Under a cover on a robot's wrist, a motor's lead meets the arm's harness in two plug pairs. They need a fixed place where a fitter can reach them.

- Seat: two bosses with M6 threads, 30 mm apart. Take the one nearer the plugs as the datum.
- The plugs point along the line through the bosses and snap into a panel 30 mm beyond the datum, 15 mm above the seat.
- Power plug: opening 10 mm high and 19 mm wide, centred 12 mm to one side of that line.
- Signal plug: opening 7.2 × 13.2 mm, centred 14 mm to the other side.
- Panel thickness for the snaps: 2 mm.
- A hand pushes or pulls one plug at a time with up to 50 N.
- Free height above the seat: 30 mm. Dry, with constant vibration.
- 1,500 a year.

The screws go down into the seat and the plugs go through a panel at right angles to it, so one bend is enough. The plugs' snaps ask for 2 mm sheet, and DC01 folds well at an inside radius of 2 mm.

The foot is 73 mm long and 56 mm wide, with two 6.6 mm holes on its middle line. The wall rises to 25 mm. Both windows are cut flat by the laser before folding; the lower edge of the larger one stays 6 mm above the end of the bend, so folding doesn't pull it out of shape. Between the windows 10 mm of sheet remain, and at least 5 mm outside them.

A 50 N push at 15 mm height bends the root with 750 Nmm. The 56 × 2 mm section has a modulus of 37 mm³, so it sees 20 MPa.

Tumbling takes the burrs off before wires come near the edges, and zinc plating protects them.

The model, in build123d:

```python
"""Plug bracket. The seat is y = 0, with y upward. The datum boss is at x = -210, z = 28, and the panel stands 30 beyond it toward -x."""

import math
from collections import namedtuple
from build123d import *

SUB = Mode.SUBTRACT


def polar(r, angle, centre=(0, 0)):
    return centre[0] + r * math.cos(math.radians(angle)), centre[1] + r * math.sin(math.radians(angle))


def grid(us, vs, centre=(0, 0)):
    return [(centre[0] + u, centre[1] + v) for u in us for v in vs]


def oblong(u0, u1, v0, v1, r):
    return [(u0 + r, v0 + r, r), (u1 - r, v0 + r, r), (u1 - r, v1 - r, r), (u0 + r, v1 - r, r)]


def grown(outline, by):
    return [(u, v, r + by) for u, v, r in outline]


def centred(wide, high, r):
    return oblong(-wide / 2, wide / 2, -high / 2, high / 2, r)


def moved(spots, by):
    return [(u + by[0], v + by[1], *rest) for u, v, *rest in spots]


def point(way, level, spot=(0, 0)):
    u, v = spot
    return Vector({"X": (level, u, v), "Y": (u, level, v), "Z": (u, v, level)}[way[-1]])


def normal(way):
    return point(way, -1 if way[0] == "-" else 1)


def at(way, level, spot=(0, 0), turn=0):
    """A place on a face, with z pointing out of it."""
    return Location(Plane(point(way, level, spot), x_dir=point(way, 0, (1, 0)), z_dir=normal(way))) * Rot(0, 0, turn)


def arcs(outline):
    """Start, middle and end of the arc at each corner of an outline."""
    leave = [math.degrees(math.atan2(b[1] - a[1], b[0] - a[0]) - math.acos((a[2] - b[2]) / math.dist(a[:2], b[:2])))
             for a, b in zip(outline, outline[1:] + outline[:1])]
    out = []
    for (u, v, r), first, last in zip(outline, leave[-1:] + leave, leave):
        sweep = (last - first) % 360 if r > 0 else -((first - last) % 360)
        out.append([polar(r, first + sweep * f, (u, v)) for f in (0, 0.5, 1)])
    return out


def edges_of(way, level, outline):
    if len(outline) == 1:
        return [Edge.make_circle(outline[0][2], Plane(at(way[-1], level, outline[0][:2])))]
    bends = [[point(way, level, spot) for spot in arc] for arc in arcs(outline)]
    return [e for a, b in zip(bends, bends[1:] + bends[:1]) for e in (Edge.make_three_point_arc(*a), Edge.make_line(a[2], b[0]))]


Cut = namedtuple("Cut", "kind way level spots d depth")
Strip = namedtuple("Strip", "path thick width radius")
LEAD_IN = 0.8
G_EIGHTH, G_QUARTER, G_HALF, G_ONE = 9.73, 13.16, 20.96, 33.25  # ISO 228 pipe threads
PITCH = {3: 0.5, 4: 0.7, 5: 0.8, 6: 1, 8: 1.25, 10: 1.5, 12: 1.75, 16: 2, 20: 1.5, 36: 2, 60: 2, G_EIGHTH: 0.907, G_QUARTER: 1.337, G_HALF: 1.814, G_ONE: 2.309}
CLEAR = {3: 3.4, 4: 4.5, 5: 5.5, 6: 6.6, 8: 9, 10: 11, 12: 13.5, 16: 17.5}


def tap_drill(d):
    return round(d - PITCH[d] + 0.001, 1)


PLUG_BRACKET_SPOTS = grid((-210, -180), [-17])
PLUG_WALL, PLUG_SHEET, PLUG_BRACKET_LOW = -240, 2, -45  # holds motor 6's two plug pairs where a hand reaches them
PLUG_BRACKET = Strip([(-168, PLUG_SHEET / 2), (PLUG_WALL, PLUG_SHEET / 2), (PLUG_WALL, 25)], PLUG_SHEET, 56, PLUG_SHEET)
PLUG_WINDOWS = {"m6": ((15, 16), (10, 19)), "r6": ((15, 42), (7.2, 13.2))}
PLUG_BRACKET_CUTS = {"screws": Cut("drill", "+Y", PLUG_SHEET, moved(PLUG_BRACKET_SPOTS, (0, -PLUG_BRACKET_LOW)), CLEAR[6], PLUG_SHEET),
                     **{plug: Cut("pocket", "+X", PLUG_WALL - PLUG_SHEET / 2, moved(centred(*size, 0.5), spot), 0, PLUG_SHEET) for plug, (spot, size) in PLUG_WINDOWS.items()}}


def sketch(way, level, outline):
    return Face(Wire(edges_of(way, level, outline)))


def polygon(points, radii=None):
    face = Face(Wire.make_polygon(points))
    for spot, r in zip(points, radii or []):
        if r:
            face = face.fillet_2d(r, [face.vertices().sort_by_distance(spot)[0]])
    return face


def cutters(cut):
    """What a cut takes away."""
    if cut.kind in ("face", "pocket"):
        return [Solid.extrude(sketch(cut.way, cut.level, cut.spots), normal(cut.way) * (cut.depth + 1))]
    if cut.kind == "cord":
        outer, inner = (sketch(cut.way, cut.level, grown(cut.spots, side * cut.d / 2)) for side in (1, -1))
        return [Solid.extrude((outer - inner).face(), -normal(cut.way) * cut.depth)]
    if cut.kind == "ring":
        return [at(cut.way, cut.level) * (Solid.make_cylinder(outer, cut.depth + 1) - Solid.make_cylinder(inner, cut.depth + 1)) for inner, outer in cut.spots]
    r, deep = cut.d / 2, cut.depth
    if cut.kind == "stub":
        profile = [(r, 0), (r + 20.3, 0), (r + 20.3, deep), (r - LEAD_IN, deep), (r, deep - LEAD_IN)]
    elif cut.kind == "tap":
        core, drilled = tap_drill(cut.d) / 2, deep + 2 * PITCH[cut.d]
        profile = [(0, 0), (r, 0), (r, -deep), (core, -deep), (core, -drilled), (0, -drilled)]
    elif cut.kind == "bore":
        profile = [(0, 0), (r + LEAD_IN, 0), (r, -LEAD_IN), (r, -deep), (0, -deep)]
    elif cut.kind == "back":
        profile = [(0, -1), (r + LEAD_IN + 1, -1), (r - 1, LEAD_IN + 1), (0, LEAD_IN + 1)]
    else:
        end = deep if cut.kind == "spot" else -deep
        profile = [(0, 0), (r, 0), (r, end), (0, end)]
    cutter = Solid.revolve(polygon([(x, 0, z) for x, z in profile]), 360, Axis.Z)
    return [at(cut.way, cut.level, spot) * cutter for spot in cut.spots]


def machine(cuts, place=Location()):
    """Faces first, then seats and bores, then holes."""
    for kinds in (("face", "pocket", "ring"), ("spot", "stub", "bore"), ("back", "groove", "cord", "ream", "tap"), ("drill",)):
        if tools := [place * tool for cut in cuts.values() if cut.kind in kinds for tool in cutters(cut)]:
            add(tools, mode=SUB)


def folded(strip):
    """Sheet bent along its middle line, from z = 0 to its width."""
    path = [Vector(p) for p in strip.path]
    ways = [(b - a).normalized() for a, b in zip(path, path[1:])]
    points, radii = [], []
    for side in (1, -1):
        for p, a, b in list(zip(path, ways[:1] + ways, ways + ways[-1:]))[::side]:
            points.append(p + Vector(-a.Y - b.Y, a.X + b.X) * (side * strip.thick / 2 / (1 + a.dot(b))))
            bend = side * a.cross(b).Z
            radii.append(0 if abs(bend) < 1e-6 else strip.radius + strip.thick * (bend < 0))
    extrude(polygon(points, radii), strip.width, dir=(0, 0, 1))


strip = PLUG_BRACKET
cuts = PLUG_BRACKET_CUTS

with BuildPart() as piece:
    folded(strip)
    machine(cuts)

result = piece.part
```
